A sheet-steel box on a robot's elbow holds an input module and needs a lid that keeps out dust and drips and comes off with a hand tool. The box is 140 x 140 mm outside, with upright walls. Two opposite walls each have two M3 threads, 34 mm to either side of the middle and 10.15 mm below the wall's top edge. The lid carries no load but moves with the arm at up to 15 m/s², so it must not rattle or lift; 400 are made each year.

A shallow tray turned upside down sheds drips and can be screwed from the side, where no screw hole faces up. It is laser-cut from 1.2 mm steel DC01, bent on four sides, welded at the corners and painted.

Inside, the lid is 140.6 mm square, 0.3 mm of play a side, so that it goes on over paint. Its skirt is 20 mm high overall and laps the walls by 18 mm.

The inside bend radius of 1.8 mm would sit on the walls' top edges. The roof therefore stands 0.85 mm above them, which clears the radius by a mere 0.02 mm, bare and centred. With 0.06 mm of paint on box and lid, the lid rests on its radius about 0.2 mm higher, which the screw holes allow.

Four 4 mm holes meet the M3 threads with room for the bends' scatter. Small square reliefs at the corners let the four sides fold without tearing. Reliefs of 4 mm, with skirts no longer than their 133 mm bends, would leave gaps there, 5 mm square seen from above and open down the whole skirt. Drips and dust would fall straight in, and sealant would have nothing behind it to lie on. The reliefs are therefore 1 mm square and the bends 136 mm long. Only below its bend does each skirt widen to 140.4 mm, so that neighbours all but meet; bends of that length would overlap in the flat sheet. The corners, with the 3.5 mm hole left at the top of each, are welded shut over a copper backing, which keeps the inside free for the box's walls, and ground before painting. The model leaves out the welds.

The box's own corners stand open below the skirt, 5 mm wide and 65 mm high, and no lid can cover them. Weld alone does not bridge such a gap in thin sheet. The box's designer is asked to lengthen the walls until they all but meet, like the skirts here, then to weld the corners shut and grind them flush, or dust gets in there.

The part in OpenSCAD (millimetres):

```openscad
// Small lid, placed as on the robot's elbow: roof up, the box's middle at x = -300 and y = 18, its walls' top edges at z = 367.15.

$fn = 96;
eps = 0.01;

CASE_TOP = 278;
DECK_T = 6;
BOX_T = 1.2;
LID_H = 20;
LID_SCREW_DROP = 11;
LID_PLAY = 0.3;
DECK_TOP = CASE_TOP + DECK_T;
SMALL_BOX = [-370, -52, -230, 88, 84];

bend = 2.5 * BOX_T;
radius = bend - BOX_T;
relief = 1;
wider = relief + 2 * (bend - BOX_T - 0.1);      // below its bend a flange runs on to 0.1 short of its neighbours' inner faces; the corners are then welded shut

// A quarter bend from the base's edge up to the leg, running a little into both.
module bend_profile() {
    polygon([
        [-eps, 0],
        for (i = [0:24]) let (a = i * 90 / 24) [bend * sin(a), bend - bend * cos(a)],
        [bend, bend + eps],
        [radius, bend + eps],
        for (i = [24:-1:0]) let (a = i * 90 / 24) [radius * sin(a), bend - radius * cos(a)],
        [-eps, BOX_T]
    ]);
}

// A flange that goes out along x and bends up; holes: height above the underside, place along the edge, diameter.
module flange(width, height, holes) {
    rotate([90, 0, 0])
        linear_extrude(width, center = true)
            bend_profile();
    difference() {
        translate([radius, -(width + wider) / 2, bend])
            cube([BOX_T, width + wider, height - bend]);
        for (hole = holes)
            translate([radius - eps, hole[1], hole[0]])
                rotate([0, 90, 0])
                    cylinder(d = hole[2], h = BOX_T + 2 * eps);
    }
}

// A box of four flanges; wall_holes: for each flange its holes.
module tray(length, width, height, wall_holes) {
    a = length / 2 - bend;
    b = width / 2 - bend;
    sides = [
        [[a, 0], 0, 2 * b - relief],
        [[-a, 0], 180, 2 * b - relief],
        [[0, b], 90, 2 * a - relief],
        [[0, -b], 270, 2 * a - relief]
    ];

    linear_extrude(BOX_T)
        difference() {
            square([2 * a, 2 * b], center = true);
            for (x = [-a, a], y = [-b, b])
                translate([x, y])
                    square(relief, center = true);
        }
    for (i = [0:3])
        translate(sides[i][0])
            rotate(sides[i][1])
                flange(sides[i][2], height, wall_holes[i]);
}

module lid_sheet(box) {
    more = 2 * (BOX_T + LID_PLAY);
    lid_screw = (box[2] - box[0]) / 2 - 36;
    holes = [for (side = [-1, 1]) [LID_SCREW_DROP + BOX_T, side * lid_screw, 4]];

    translate([(box[0] + box[2]) / 2, (box[1] + box[3]) / 2, DECK_TOP + box[4] + BOX_T])
        rotate([180, 0, 0])
            tray(box[2] - box[0] + more, box[3] - box[1] + more, LID_H, [[], [], holes, holes]);
}

lid_sheet(SMALL_BOX);
```
